Lower hull of a toy flying pod with light and sound. Datum: centre of its ball; nose toward −y; mm.

1. A dome of radius 40 closes at z 0. Its 4 mm hinge pins lie at y −51, out to x ±18.9, with 4 × 1.5 O-rings at ±17.4. Open 90°, its skirt needs a stop at y −45, z −3.2.
2. Tapping screws 2.2 × 6.5, as for the board: cockpit floor (±23, −43), (±12.2, 25); mast (±10.4, 43.5), (±6, 69).
3. Lamps: x ±23, faces y −58, lens rims 13.8.
4. Engine beam: face z −35, collar 18 × 3.7, screw journal 12. Its screw clamps the cockpit's pit, underside z −26.8, onto the hull.
5. Board: z −10, screws (±26.5, −14). Speaker: 20 across, (0, 33, −13), facing down.
6. Three LR44 cells lie along x at y 59, z −10.5, between leaf contacts, behind a door from y 50 to 74 with an M2 screw at y 69.5.
7. Loads: 110 N on the dome, 15 N on its open rim, 90 N pulling the door down at y 51.
8. 50,000 yearly.

Most neighbours come in from above, so the bowl is one deep ABS moulding, parted at its rim. Pins and blades in the mould form every hole, with no slides.

- The wall is 1.8 mm. The dome's 110 N spreads round the rim, of which the lamps and the tail break about 105°: 110 / (π × 78 × 1.8 × 255 / 360) = 0.35 MPa.
- The joint at z 0 cuts through the lamp housings and hinge bearings. Lenses and pins are laid in and trapped by the floor above.
- A ledge 3.2 mm thick at the nose stops the open canopy.
- The tail is 30 mm wide and holds the cell box, open below. The door lies flush between two rails up to y 67; behind them its edge shows at the tail's sides and end, where the screw holds it. The 90 N pull puts 90 × 18.5 / 20.75 = 80 N on the tail's floor, 1.6 mm thick where the door's tab hooks over it; a pull test on the first mouldings must show that this lip holds. The door screw's brass insert goes in from inside against a shoulder, so the screw pulls it tighter.
- Pinned saddles hold the contacts, and slotted ribs hold the cells' wires.
- The speaker sits on a chamber over five slots 1.5 to 1.8 mm wide.
- Six scoops shape the sides.

CAD program (CadQuery, mm):

```python
"""Bowl."""

import math
import cadquery as cq

SIDES = (1, -1)  # left, right
WALL = 1.8
DRAFT = 1
PLAY = 0.2  # a side, in running fits
GLUE = 0.1  # a side, in cemented seats
THROUGH = 200
JOURNAL_R = 6
SCREW_TUBE_D = 16
BORE_R = JOURNAL_R + PLAY
COLLAR_D = 18
COLLAR_H = 3.7
SMALL_RING = 4
RING_GAP, RING_GROOVE = 1.15, 2.1
RING_RELIEF = 0.4  # a split groove is this much wider at its joint, which then can't nip the ring
PILOT_D, PILOT_DEPTH, CLEAR_D = 1.7, 6.3, 2.4  # a 2.2 x 6.5 tapping screw, at most 7.3 long, stays 0.5 off the floor
BOSS_D, WELL_D, WELL_BORE, SEAT = 4.6, 7.4, 4.8, 1.5


def spot(x=0, y=0, z=0, way=1):
    """A level plane at a point, facing up (1) or down (-1)."""
    return cq.Plane((x, y, z), (1, 0, 0), (0, 0, way))


def facing_x(x=0, y=0, z=0, way=1):
    """A plane that faces along x, with its own x upward."""
    return cq.Plane((x, y, z), (0, 0, 1), (way, 0, 0))


def facing_y(x=0, y=0, z=0, way=1):
    """A plane that faces along y, with its own y upward."""
    return cq.Plane((x, y, z), (-way, 0, 0), (0, way, 0))


def raised(on, distance):
    """A plane moved along its normal."""
    return cq.Plane(on.origin + on.zDir * distance, on.xDir, on.zDir)


def polar(radius, angle):
    return radius * math.cos(math.radians(angle)), radius * math.sin(math.radians(angle))


def slope(length, draft):
    """How far a drafted wall leans over a length."""
    return abs(length) * math.tan(math.radians(draft))


def mirrored(*corners):
    """The corners of a right half, followed by those of the left."""
    return [*corners, *((-c[0], *c[1:]) for c in reversed(corners) if c[0])]


def figure(*corners):
    """A closed sketch through corners (x, y), or (x, y, radius) where they are rounded."""
    points = [c[:2] for c in corners]
    sketch = cq.Sketch().polygon([*points, points[0]])
    for corner in corners:
        if len(corner) > 2:
            nearest = cq.selectors.NearestToPointSelector((*corner[:2], 0))
            sketch = sketch.reset().vertices(nearest).fillet(corner[2])
    return sketch.reset()


def oblong(length, width, radius=0):
    """A rectangle with rounded corners; a slot if they meet."""
    short = min(length, width)
    if 2 * radius >= short:
        return cq.Sketch().slot(max(length, width) - short, short, 90 if width > length else 0)
    if radius:
        return cq.Sketch().rect(length, width).vertices().fillet(radius).reset()
    return cq.Sketch().rect(length, width)


def lofted(near, far, length, on):
    """A solid between a sketch on a plane and another at a distance from it."""
    return cq.Workplane(on).placeSketch(near, far.moved(cq.Location((0, 0, length)))).loft()


def drafted(size, length, on, radius=0, draft=DRAFT):
    """An oblong block that narrows as it leaves its plane, forward or backward."""
    lean = slope(length, draft)
    far = oblong(size[0] - 2 * lean, size[1] - 2 * lean, radius - lean if radius else 0)
    return lofted(oblong(*size, radius), far, length, on)


def turned(*corners, on):
    """Revolves corners (radius, height) about a plane's normal."""
    section = cq.Plane(on.origin, on.xDir, on.yDir * -1)
    return cq.Workplane(section).placeSketch(figure(*corners)).revolve(360, (0, 0, 0), (0, 1, 0))


def post(on, d, length, draft=DRAFT):
    """A round post or hole, d across at its plane, that narrows along its length; it widens with a negative draft."""
    return turned((0, 0), (d / 2, 0), (d / 2 - slope(length, draft), length), (0, length), on=on)


def boss(joint, length):
    """Boss of a tapping screw, from the joint face to the wall that it stands on."""
    return post(joint, BOSS_D, length, -0.7 * DRAFT)


def pilot(joint, depth=PILOT_DEPTH):
    return post(joint, PILOT_D + 0.1, depth, 0.7 * DRAFT)


def well(joint, length):
    """Tube in which a tapping screw's head is sunk."""
    return post(joint, WELL_D, -length, -0.7 * DRAFT)


def counterbore(joint, length):
    return post(joint, CLEAR_D, -SEAT, 0).union(post(raised(joint, -SEAT), WELL_BORE, -length, -0.6 * DRAFT))


def collar_room(face):
    """Lets a flat module drop over a socket's collar."""
    return post(face, COLLAR_D + 2 * PLAY + 0.1, COLLAR_H + PLAY)


def pin_seat(on, length, ring):
    """Split bearing of a level hinge pin, with the groove of a small ring at that distance along it."""
    groove = cq.Plane(raised(on, ring).origin, on.zDir.cross(cq.Vector(0, 0, 1)), on.zDir)
    radius = SMALL_RING / 2 + RING_GAP
    relief = figure(*mirrored(polar(radius - 0.05, -35), (radius + RING_RELIEF, 0), polar(radius - 0.05, 35)))
    return (
        post(on, SMALL_RING + 2 * PLAY, length, 0)
        .union(post(raised(groove, -RING_GROOVE / 2), 2 * radius, RING_GROOVE, 0))
        .union(cq.Workplane(groove).placeSketch(relief).extrude(RING_GROOVE / 2, both=True))
    )


BALL_R = 40
BALL_FLOOR = -35
CHIN_R = 37
NOTCHES, NOTCH_TOP, NOTCH_W = (-32, -1, 30), -12, 11  # angles from the side toward the tail
LAMP_X, LAMP_R, LAMP_Y, LAMP_WALL = 23, 8.5, -58, 1.5
LENS_R = 6.2
LENS_RIM = (1.4, 2.5)
BAR_Y = -51
RIM_SEAT_R = 37.2
SILL_T = 1.4
BAR_RING_X = 17.4
BAR_SEAT_X = 19.8
LEDGE_Y = -45.1
LEDGE_T = 3.2
TAIL_W, TAIL_Y, TAIL_R, TAIL_DEEP = 30, 74, 9, 18
PIT_FLOOR = -25
BOARD_Z = -10
BOARD_T = 1
BOARD_JOINTS = [spot(side * 26.5, -14, BOARD_Z, -1) for side in SIDES]
WIRE_D, WIRE_R, WIRE_Z, WIRE_CLIPS = 0.8, 35.5, -2.4, (0, 58)  # the cells' wires lie in slotted ribs at these angles
SPEAKER_AT = (0, 33, -13)
SPEAKER_D = 20
SPEAKER_RIM = 1.6
SOUND_SLOTS, SOUND_PITCH = (9, 13, 15, 13, 9), 3
CELL_D = 11.6
CELL_Y, CELL_Z, CELL_BOX_X, CELL_BOX_WALL = 59, -10.5, 10, 1.4
DOOR_Y = 50
DOOR_T = 1.6
DOOR_TAB_W = 14
DOOR_TAB_T = 2.2
DOOR_RAIL_X, DOOR_RAIL_Y = 12.6, 67  # the door lies flush between two rails, which end at this y
DOOR_JOINT = spot(0, 69.5, DOOR_T - TAIL_DEEP + 1.8)
CAPTIVE_D = 2
CAPTIVE_L = 8
INSERT_D, INSERT_L = 3, 4  # melted in from inside, so that the screw draws it onto a shoulder
INSERT_SEAT = raised(DOOR_JOINT, CAPTIVE_L - SEAT - INSERT_L + 0.4)
CONTACT_T = 0.2
CONTACT_W = 6
CONTACT_LEGS = (4.2, 7.9, 1.8, 8.8, 3)
SADDLE_X = (3.2, 6.8)
CONTACT_PIN_D = 1.6
CONTACT_PIN_X, LEAF_SLOT_X = sum(SADDLE_X) / 2, (SADDLE_X[1] + CELL_BOX_X) / 2 + 0.1
COCKPIT_JOINTS = [spot(side * x, y, z) for side in SIDES for x, y, z in ((LAMP_X, -43, -3.5), (12.2, 25, -6.5))]
MAST_JOINTS = [spot(side * x, y, -6) for side in SIDES for x, y in ((10.4, 43.5), (6, 69))]
ENGINE_FACE = spot(z=BALL_FLOOR)


def lamp_body(side):
    return turned((0, 0), (LAMP_R - 1.2, 0.05), (LAMP_R, 1, 0.8), (LAMP_R, 38), (0, 38), on=facing_y(side * LAMP_X, LAMP_Y))


def lamp_hollow(side):
    """A lamp housing's inside, with the groove that traps the lens, and the bearing of the canopy's pin."""
    bore, length = LAMP_R - LAMP_WALL, 36
    front, back = LENS_RIM[0] - GLUE, LENS_RIM[1] + GLUE
    hollow = turned((0, -1), (LENS_R + GLUE, -1), (LENS_R + GLUE, front - 0.05), (bore, front), (bore, back), (bore - 1, back + 0.05),
                    (bore - 1, back + 1), (bore, back + 1.1), (bore, length), (0, length + 0.2), on=facing_y(side * LAMP_X, LAMP_Y))
    for way in SIDES:
        hollow = hollow.cut(drafted((8, 9), way * LAMP_R, spot(side * (BAR_SEAT_X - 4), BAR_Y + 0.3), draft=-0.6))
    return hollow.union(pin_seat(facing_x(0, BAR_Y, 0, side), LAMP_X, BAR_RING_X))


def half_ball(inset):
    """The lower half of the ball, with its flat foot and its chin."""
    chin = (
        cq.Workplane()
        .box(2 * BALL_R, 2 * BALL_R, 3 * BALL_R)
        .translate((0, -BALL_R - 5, 0))
        .cut(post(facing_x(-BALL_R), 2 * (CHIN_R - inset), 2 * BALL_R, 0))
    )
    foot = cq.Workplane(spot(z=BALL_FLOOR + inset)).rect(THROUGH, THROUGH).extrude(-BALL_R)
    ball = cq.Workplane().sphere(BALL_R - inset, angle2=0).rotate((0, 0, 0), (0, 0, 1), 90).cut(chin).cut(foot)
    if inset:
        ball = ball.intersect(post(spot(), 2 * RIM_SEAT_R, -BALL_R))
    return ball


def bowl_room(inset):
    depth = TAIL_DEEP - inset
    tail = lofted(tail_plan(inset), tail_plan(inset + slope(depth, DRAFT)), -depth, spot())
    return half_ball(inset).union(tail)


def notch(angle, grow):
    """A scoop in the bowl's side, or the pad behind it."""
    def plan(back, width):
        return figure((back - grow, -width / 2 - grow, 1.5 + grow), (48, -width / 2 - grow), (48, width / 2 + grow),
                      (back - grow, width / 2 + grow, 1.5 + grow))

    top = NOTCH_TOP + grow
    return lofted(plan(35.5, NOTCH_W), plan(29.5, NOTCH_W + 1), -29 - top, spot(z=top).rotated((0, 0, angle)))


def tail_plan(inset):
    return figure(*mirrored((TAIL_W / 2 - inset, 25), (TAIL_W / 2 - inset, TAIL_Y - inset, TAIL_R - inset)))


def door_recess():
    corners = (DOOR_RAIL_X, DOOR_Y), (DOOR_RAIL_X, DOOR_RAIL_Y), (TAIL_W, DOOR_RAIL_Y), (TAIL_W, TAIL_Y + 2)
    return figure(*mirrored(*corners))


def leaf_slot(side, z, length):
    """Where a contact passes through the roof of the cell box."""
    return drafted((CELL_BOX_X - SADDLE_X[1], CONTACT_W + 0.5), length, spot(side * LEAF_SLOT_X, CELL_Y, z), draft=0.6)


angles, door = [*NOTCHES, *(180 - a for a in NOTCHES)], DOOR_T - TAIL_DEEP
clip_angles = [*WIRE_CLIPS, *(180 - a for a in WIRE_CLIPS)]
box_w, box_l, box_top = 2 * CELL_BOX_X, CELL_D + 0.6, CELL_Z + CELL_D / 2 + 0.2
speaker = spot(*SPEAKER_AT)

bowl = bowl_room(0).union(drafted((2 * LAMP_X, 12), -LEDGE_T, spot(0, LEDGE_Y + 6)))
for side in SIDES:
    bowl = bowl.union(lamp_body(side))
bowl = bowl.cut(cq.Workplane().rect(THROUGH, THROUGH).extrude(BALL_R))
for angle in angles:
    bowl = bowl.cut(notch(angle, 0))

room = bowl_room(WALL)
for angle in angles:
    room = room.cut(notch(angle, WALL - 0.2))
room = (
    room.cut(post(spot(z=PIT_FLOOR - WALL), SCREW_TUBE_D - 0.5, -8, -DRAFT))
    .cut(post(spot(z=BALL_FLOOR + COLLAR_H + PLAY + WALL), COLLAR_D + 2 * WALL, -8, -DRAFT))
    .cut(post(raised(speaker, 1.2), SPEAKER_D + 3, -22, -0.6))
    .cut(cq.Workplane(spot(0, DOOR_Y + 13.5, door + 1.5)).rect(TAIL_W, 30).extrude(-3))
    .cut(drafted((box_w + 2 * CELL_BOX_WALL + 0.4, box_l + 2 * CELL_BOX_WALL + 0.4), box_top + CELL_BOX_WALL - door,
                 spot(0, CELL_Y, door), radius=1, draft=0.6))
)
for angle in clip_angles:
    rib = spot(*polar(WIRE_R + 2, angle), -SILL_T + 1).rotated((0, 0, angle))
    room = room.cut(drafted((8, 1), -22, rib, draft=-0.6))
for joint in (*COCKPIT_JOINTS[1::2], *MAST_JOINTS):
    room = room.cut(well(joint, 28))
for joint in BOARD_JOINTS:
    room = room.cut(boss(joint, 20))
room = room.cut(drafted((BOSS_D + 2, 10), CAPTIVE_L + 3.4, raised(DOOR_JOINT, -2)))
bowl = bowl.cut(room)

for side in SIDES:
    bowl = bowl.cut(lamp_hollow(side))
for joint in COCKPIT_JOINTS[::2]:
    bowl = bowl.union(well(joint, 6).intersect(post(facing_y(joint.origin.x, LAMP_Y), 2 * LAMP_R - 1, 36, 0)))
    high = -joint.origin.z - PLAY  # a collar guides the cockpit's boss, and keeps the lamp's wires from under it
    bowl = bowl.union(turned((BOSS_D / 2 + PLAY, -1), (WELL_D / 2 - 0.2, -1), (WELL_D / 2 - 0.3, high), (BOSS_D / 2 + 0.6, high),
                             (BOSS_D / 2 + PLAY + 0.05, high - 0.6), on=joint))
for angle in clip_angles:
    clip = spot(*polar(WIRE_R, angle)).rotated((0, 0, angle))
    bowl = bowl.cut(drafted((WIRE_D + 0.1, 1.6), WIRE_Z - WIRE_D, clip, draft=0.6))
bowl = (
    bowl.cut(collar_room(ENGINE_FACE))
    .cut(post(spot(z=PIT_FLOOR - WALL), 2 * BORE_R, -8, -DRAFT))
    .cut(post(speaker, SPEAKER_D + 2 * PLAY, 2, 0))
)
# sound chamber
bowl = bowl.cut(post(speaker, SPEAKER_D - 2 * SPEAKER_RIM, -22, 0.6).intersect(bowl_room(WALL)))
for k, length in enumerate(SOUND_SLOTS):
    x = (k - len(SOUND_SLOTS) // 2) * SOUND_PITCH
    bowl = bowl.cut(drafted((1.9, length), SPEAKER_AT[2] - 1.5 - BALL_FLOOR, spot(x, SPEAKER_AT[1], BALL_FLOOR), radius=1, draft=0.6))
bowl = (
    bowl.cut(cq.Workplane(spot(z=door)).placeSketch(door_recess()).extrude(-3))
    .cut(cq.Workplane(spot(0, DOOR_Y + 0.5, door)).rect(DOOR_TAB_W + 2 * PLAY, 8).extrude(DOOR_TAB_T + 0.6))
    .cut(drafted((box_w + 0.3, box_l + 0.3), box_top - door, spot(0, CELL_Y, door), radius=0.5, draft=0.6))
)
for side in SIDES:
    saddle = spot(side * CONTACT_PIN_X, CELL_Y, -CONTACT_T)
    bowl = (
        bowl.cut(leaf_slot(side, box_top - 0.5, 3))
        .union(drafted((SADDLE_X[1] - SADDLE_X[0], CONTACT_W - 2), box_top + 1, saddle, draft=-0.6))
        .union(turned((0, 0), (CONTACT_PIN_D / 2, 0), (CONTACT_PIN_D / 2, 1), (CONTACT_PIN_D / 2 - 0.3, 1.5), (0, 1.5), on=saddle))
    )
# parts the two tags
bowl = bowl.union(drafted((1, CONTACT_W + 1), box_top + 1 - CONTACT_LEGS[0], spot(0, CELL_Y, CONTACT_LEGS[0]), draft=-DRAFT))
for joint in (*COCKPIT_JOINTS, *MAST_JOINTS):
    bowl = bowl.cut(counterbore(joint, 28))
for joint in BOARD_JOINTS:
    bowl = bowl.cut(pilot(joint, PILOT_DEPTH + SEAT - BOARD_T))
bowl = (
    bowl.cut(post(DOOR_JOINT, BOSS_D + 2.8, -2, -DRAFT))
    .cut(post(INSERT_SEAT, CAPTIVE_D + PLAY, -4, -DRAFT))
    .cut(turned((0, 0), (INSERT_D / 2, 0), (INSERT_D / 2, INSERT_L), (INSERT_D / 2 + 0.3, INSERT_L + 0.5),
                (INSERT_D / 2 + 0.35, INSERT_L + 3), (0, INSERT_L + 3), on=INSERT_SEAT))
)

result = bowl
```
